Please design the plate that closes the rear of a mower's welded frame, 1,200 a year. It joins two side plates 632 mm apart and closes the ends of two 25 mm square rails in its top corners. On rough ground the frame puts 265 N m of twist into its ends.

Datum: the plate's middle at the rails' top, 350 mm above the ground. From there an electrical box slopes up and forward, 14.6 degrees from vertical. Its lid needs a seat along this lower edge, with four M5 screws 21 mm up the slope at ±95 and ±285 mm.

A battery isolator with a 22 mm thread and a 52 mm body behind the plate sits 80 mm to the machine's right and 65 mm down. Keep 170 mm of ground clearance over the middle 450 mm. The side plates reach down to 242 mm below the datum. Expect spray and stones.

Frame end, tube closure and lid seat can all be one sheet with one fold. I use 3 mm S235, laser cut and bent once, with an inside radius of 3 mm.

The plate is the full 632 mm wide, so it welds to both side plates and over the rail ends. Against the twist, its legs run 235 mm down the side plates. An arch between them gives 195 mm of ground clearance. The legs narrow to 8 mm at the foot, and 50 mm radii in the arch's upper corners avoid a sharp notch where leg and plate meet.

Above the bend a 32 mm flange follows the 14.6 degree slope as the lid's seat. Its four 6.4 mm holes take pressed-in M5 nuts, because the back of the flange is inside the box, out of a spanner's reach. The isolator's hole is 22.3 mm, in the flat above the arch.

CAD program (FreeCAD, mm):

```python
"""Rear plate. The origin is on the ground, with +x to the machine's left, +y to its rear and z up; the brief's datum lies at (0, 560, 350)."""

import math
import FreeCAD as App
import Part
from FreeCAD import Vector

PLATE = 3
THICK = 4
CLINCH = {4: (5.4, 7.9, 2), 5: (6.4, 8.7, 2), 6: (8.7, 11, 4)}  # self-clinching nuts: hole, body, height
HALF = 320
BACK = 560
INNER = HALF - THICK
RAIL_TOP = 350
LEG = 115
REAR_PORTAL = 195
PORTAL_HALF = 247
PORTAL_R = 50
LEG_HALF = 308
BOX_REAR = 490
BOX_TOP = 618
TILT = math.atan2(BACK - BOX_REAR, BOX_TOP - RAIL_TOP)
LID_NORMAL = Vector(0, math.cos(TILT), math.sin(TILT))
LID_SEAT = 32
LID_SCREW_IN = 21
LID_SCREWS = [(x, LID_SCREW_IN) for x in (-285, -95, 95, 285)]
BUTTON_HOLE = 22.3
ISOLATOR_AT = (-80, 285)


def on_lid(u):
    """The y and z of a place u up the slope of the box."""
    return BACK - u * math.sin(TILT), RAIL_TOP + u * math.cos(TILT)


def folded(t):
    """The section of the sheet of thickness t, bent at the rail top with inner radius t."""
    centre = Vector(-INNER, BACK - 2 * t, RAIL_TOP - 2 * t * math.tan(TILT / 2))

    def bend(r):
        return [centre + Vector(0, r * math.cos(a), r * math.sin(a)) for a in (0, TILT / 2, TILT)]

    outer, inner = bend(2 * t), bend(t)
    foot_out = Vector(-INNER, BACK, LEG)
    foot_in = Vector(-INNER, BACK - t, LEG)
    end_out = Vector(-INNER, *on_lid(LID_SEAT))
    end_in = end_out - LID_NORMAL * t
    edges = [
        Part.LineSegment(foot_out, outer[0]).toShape(),
        Part.Arc(*outer).toShape(),
        Part.LineSegment(outer[2], end_out).toShape(),
        Part.LineSegment(end_out, end_in).toShape(),
        Part.LineSegment(end_in, inner[2]).toShape(),
        Part.Arc(*inner[::-1]).toShape(),
        Part.LineSegment(inner[0], foot_in).toShape(),
        Part.LineSegment(foot_in, foot_out).toShape(),
    ]
    return Part.Face(Part.Wire(edges))


def portal(top):
    """The arch in the plate's lower edge."""
    corners = [(-LEG_HALF, LEG), (LEG_HALF, LEG), (PORTAL_HALF, top), (-PORTAL_HALF, top), (-LEG_HALF, LEG)]
    outline = Part.makePolygon([Vector(x, 0, z) for x, z in corners])
    arch = Part.Face(outline).extrude(Vector(0, BACK, 0))
    upper = [e for e in arch.Edges
             if abs(e.CenterOfMass.z - top) < 0.01 and abs(e.CenterOfMass.y - BACK / 2) < 0.01]
    return arch.makeFillet(PORTAL_R, upper)


plate = folded(PLATE).extrude(Vector(2 * INNER, 0, 0))
plate = plate.cut(portal(REAR_PORTAL))
for x, u in LID_SCREWS:
    plate = plate.cut(Part.makeCylinder(CLINCH[5][0] / 2, PLATE, Vector(x, *on_lid(u)), -LID_NORMAL))
x, z = ISOLATOR_AT
plate = plate.cut(Part.makeCylinder(BUTTON_HOLE / 2, PLATE, Vector(x, BACK, z), Vector(0, -1, 0)))

result = plate.removeSplitter()
Part.show(result)
```
